- Datum: lower face of the lower bearing, on the shaft's axis; z up.
- Bearings: 15 × 28 × 7 from z 0 to 7, held from below by a circlip in the housing; 10 × 22 × 6 from z 39 to 45.
- Rack: module 1, 20 degrees, pitch line 9.5 mm from the axis, centred at z 16, teeth 6.6 mm wide at that line. It pushes with 157 N and moves 15 mm for a quarter turn. It lies on the +x side, and at the start of its stroke one of its tooth gaps is at y 0.
- Housing: 23 mm bore between the bearings.
- Gripper: a 15 mm socket from z −8 to −26, with an M5 set screw at z −18, which at the start of the rack's stroke comes from the −x side. It must come off for repair.
- Side load: 50 N at z −137.
- Job: turn a sprue picker's gripper and carry its weight. 400 a year.

A pitch radius of 9.5 mm at module 1 means 19 teeth, and a quarter turn uses 14.9 of the 15 mm. The pinion is 21 mm across, so it clears the 23 mm bore. I cut it in one piece with the shaft; a separate gear would need a key that a part this small has no room for.

The pinion is 14 mm wide, but only 6.6 mm of it meets the rack: 157 / (6.6 × 0.31) = 77 MPa at the tooth's root. C45 carries that, and the teeth are hardened against wear.

The blank is turned, hobbed, hardened, and then ground on both journals. The wheel can't reach into a sharp corner, and what it left there would hold the bearing off its shoulder. So each journal has a relief groove at the shoulder, 2 mm wide and 0.2 mm deep, with a rounded corner. The lower bearing keeps 5 mm of journal and the upper one 4 mm. A 16.4 mm shoulder rests on the lower bearing, so the gripper's weight goes into the housing's circlip. The end for the socket is 14.98 mm and slips in by hand. A flat 1 mm deep takes the set screw, which keeps burrs off the round part and sets the jaws' direction.

The part in build123d (millimetres):

```python
"""Wrist shaft. The origin is on its axis, 50 mm above the lower bearing's lower face; z up."""

import math
from build123d import *

Z = Vector(0, 0, 1)
CUT = Mode.SUBTRACT


def polar(r, angle):
    return r * math.cos(math.radians(angle)), r * math.sin(math.radians(angle))


BOTH = (-1, 1)
MODULE, TEETH, BACKLASH, PINION_Z, PINION_W = 1, 19, 0.1, -34, 14
UPPER_BEARING, LOWER_BEARING, UPPER_Z, LOWER_Z = (10, 22, 6), (15, 28, 7), -11, -50  # 6900 and 6902
SHAFT_END, SHAFT_FLAT = -76, 1


def block(xs, ys, zs, mode=Mode.ADD):
    with Locations((min(xs), min(ys), min(zs))):
        Box(*(abs(b - a) for a, b in (xs, ys, zs)), align=Align.MIN, mode=mode)


def outline(*corners):
    """A polygon through corners (x, y), or (x, y, radius)."""
    corners = [c for c, before in zip(corners, (corners[-1], *corners)) if c[:2] != before[:2]]
    with BuildSketch() as sketch:
        with BuildLine():
            Polyline(*[c[:2] for c in corners], close=True)
        make_face()
        for c in corners:
            if c[2:] and c[2]:
                fillet(sketch.vertices().sort_by_distance((*c[:2], 0))[0], c[2])
    face = sketch.sketch.face()
    return face if face.normal_at().Z > 0 else -face


def turned(profile, plane=Plane.XZ, axis=Axis.Z, mode=Mode.ADD):
    """Revolves a profile of (diameter, z), or (diameter, z, corner radius)."""
    revolve(plane * outline(*((p[0] / 2, *p[1:]) for p in profile)), axis, mode=mode)


def tooth_gaps():
    """Involute gaps, 20 degrees; a tooth points along x."""
    pitch, pressure = MODULE * TEETH / 2, math.radians(20)
    base, involute = pitch * math.cos(pressure), lambda a: math.tan(a) - a
    half = lambda r: math.degrees((math.pi * MODULE / 2 + BACKLASH) / (2 * pitch) - involute(pressure) + involute(math.acos(min(base / r, 1))))
    radii = [base, pitch, pitch + 1.25 * MODULE]
    with BuildSketch() as gap:
        with BuildLine():
            flanks = [ThreePointArc(*[polar(r, j * half(r)) for r in radii]) for j in BOTH]
            Polyline(flanks[0] @ 0, *[polar(pitch - 1.25 * MODULE, j * half(base)) for j in BOTH], flanks[1] @ 0)
            Line(flanks[0] @ 1, flanks[1] @ 1)
        make_face()
    return [gap.sketch.face().rotate(Axis.Z, (k + 0.5) * 360 / TEETH) for k in range(TEETH)]


PINION = (PINION_Z - PINION_W / 2, PINION_Z + PINION_W / 2)
WRIST_JOURNALS, WRIST_NOSE = [LOWER_BEARING[0] + 0.005, UPPER_BEARING[0] + 0.005], LOWER_BEARING[0] - 0.02  # k5, and a slip fit in the gripper's socket
WRIST_RELIEFS, RELIEF_W = [d - 0.4 for d in WRIST_JOURNALS], 2  # grooves at the shoulders, where the grinding wheel runs out
WRIST_SHAFT = [
    (14, SHAFT_END), (WRIST_NOSE, SHAFT_END + 0.5), (WRIST_NOSE, LOWER_Z - 1), (WRIST_JOURNALS[0], LOWER_Z - 0.5), (WRIST_JOURNALS[0], LOWER_Z + LOWER_BEARING[2] - RELIEF_W),
    (WRIST_RELIEFS[0], LOWER_Z + LOWER_BEARING[2] - RELIEF_W), (WRIST_RELIEFS[0], LOWER_Z + LOWER_BEARING[2], 0.2), (16.4, LOWER_Z + LOWER_BEARING[2]), (16.4, PINION[0]),
    (MODULE * (TEETH + 2), PINION[0]), (MODULE * (TEETH + 2), PINION[1]), (12.5, PINION[1]), (12.5, UPPER_Z),
    (WRIST_RELIEFS[1], UPPER_Z, 0.2), (WRIST_RELIEFS[1], UPPER_Z + RELIEF_W), (WRIST_JOURNALS[1], UPPER_Z + RELIEF_W), (WRIST_JOURNALS[1], UPPER_Z + UPPER_BEARING[2]), (9, UPPER_Z + UPPER_BEARING[2] + 0.5),
]
FLAT_Z = (SHAFT_END + 3, SHAFT_END + 13)

with BuildPart() as shaft:
    turned([(0, SHAFT_END), *WRIST_SHAFT, (0, WRIST_SHAFT[-1][1])])
    extrude([Plane.XY.offset(PINION[0]) * gap for gap in tooth_gaps()], PINION_W, dir=Z, mode=CUT)
    block((-10, SHAFT_FLAT - LOWER_BEARING[0] / 2), (-10, 10), FLAT_Z, CUT)

result = shaft.part
```
